Each road wheel on the right side of a model tank hangs on a trailing arm. This spring presses the arm down.

Datum: the pivot's axis at the hull wall; x aft, z up, y outward.

- The arm swings from 17° below level to 15° above. Its wheel axle is 15 mm from the pivot, and a 6 mm boss there takes the spring's push.
- A 3.2 mm peg on the wall, at x −7.9 and z 11, reaching to y 4.5, takes the reaction.
- Force at the wheel: 1.5 N or more at the bottom, 4.4 N within the travel, under 10 N at the top.
- Room: y 0 to 6.85, round a hub of up to 9.3 mm. Ahead of the pivot a stop leaves 6.6 mm from the axis.
- Outdoor use; 24,000 a year.

Force and room together ask for a torsion spring coiled round the hub, in blackened spring steel wire.

Wire of 1.2 mm on a mean diameter of 11.4 mm, with 3.3 turns and two legs, gives about 2.88 N·mm per degree. Wound up 10° at the bottom of the travel, it presses with 2.88 × 10 / 14.3 = 2.0 N. At the top, 32° later, it gives 8.3 N, with 710 MPa in the wire.

The coil is left-handed, so a rising arm winds it tighter. Its inside shrinks from 10.2 to about 9.9 mm and stays clear of the hub. Outside it reaches 6.3 mm from the axis, inside the stop.

A pitch of 1.35 mm keeps the turns apart and the whole coil within 0.6 to 6.3 mm of the wall. One leg, 13 mm long, stands up against the peg. The other, 13.5 mm, lies on top of the arm's boss.

The model shows the spring as fitted, at the bottom of the travel and already wound up 10°. Wound to that shape, it wouldn't press there at all. It must be made with 10° less coil, 1181° instead of 1191°, which leaves 79° between the free legs instead of 69°.

The model, in FreeCAD:

```python
"""Right spring."""

import FreeCAD as App
import Part
from FreeCAD import Vector
from math import asin, cos, degrees, radians, sin

RIGHT = 1
ARM_L = 15
ARM_DROOP = 17
ARM_BOSS_D = 6
WIRE = 1.2
COIL_R = 5.7
COIL_PITCH = 1.35
COILS = 3
SPRING_START = 1.2
SPRING_LEGS = (13, 13.5)
LEG_ANGLE = degrees(asin((COIL_R + ARM_BOSS_D / 2 + WIRE / 2) / ARM_L)) - ARM_DROOP
COIL_ANGLE = 360 * COILS + 90 + LEG_ANGLE


def polar(r, angle, centre=(0, 0)):
    return centre[0] + r * cos(radians(angle)), centre[1] + r * sin(radians(angle))


def spring_path(side):
    """From the leg on the peg, round the pivot, to the leg on the arm, as fitted at the bottom of the travel.

    Here z points outward from the hull wall, x aft and, on the right side, y down.
    """
    helix = Part.makeHelix(
        COIL_PITCH,
        COIL_PITCH * COIL_ANGLE / 360,
        COIL_R,
        0,
        side == RIGHT,
    )
    helix.Placement = App.Placement(
        Vector(0, 0, SPRING_START), App.Rotation(Vector(0, 0, 1), 180)
    )
    coil = helix.Edges[0]
    start, end = coil.valueAt(coil.FirstParameter), coil.valueAt(coil.LastParameter)
    anchored = Vector(0, -side * SPRING_LEGS[0], 0)
    loaded = Vector(*polar(SPRING_LEGS[1], -side * LEG_ANGLE), 0)
    return Part.Wire(
        [
            Part.LineSegment(start + anchored, start).toShape(),
            coil,
            Part.LineSegment(end, end + loaded).toShape(),
        ]
    )


side = RIGHT

path = spring_path(side)
section = Part.Circle(
    Vector(-COIL_R, -side * SPRING_LEGS[0], SPRING_START), Vector(0, 1, 0), WIRE / 2
)
spring = path.makePipeShell([Part.Wire([section.toShape()])], True, False, 0)

result = spring
Part.show(result)
```
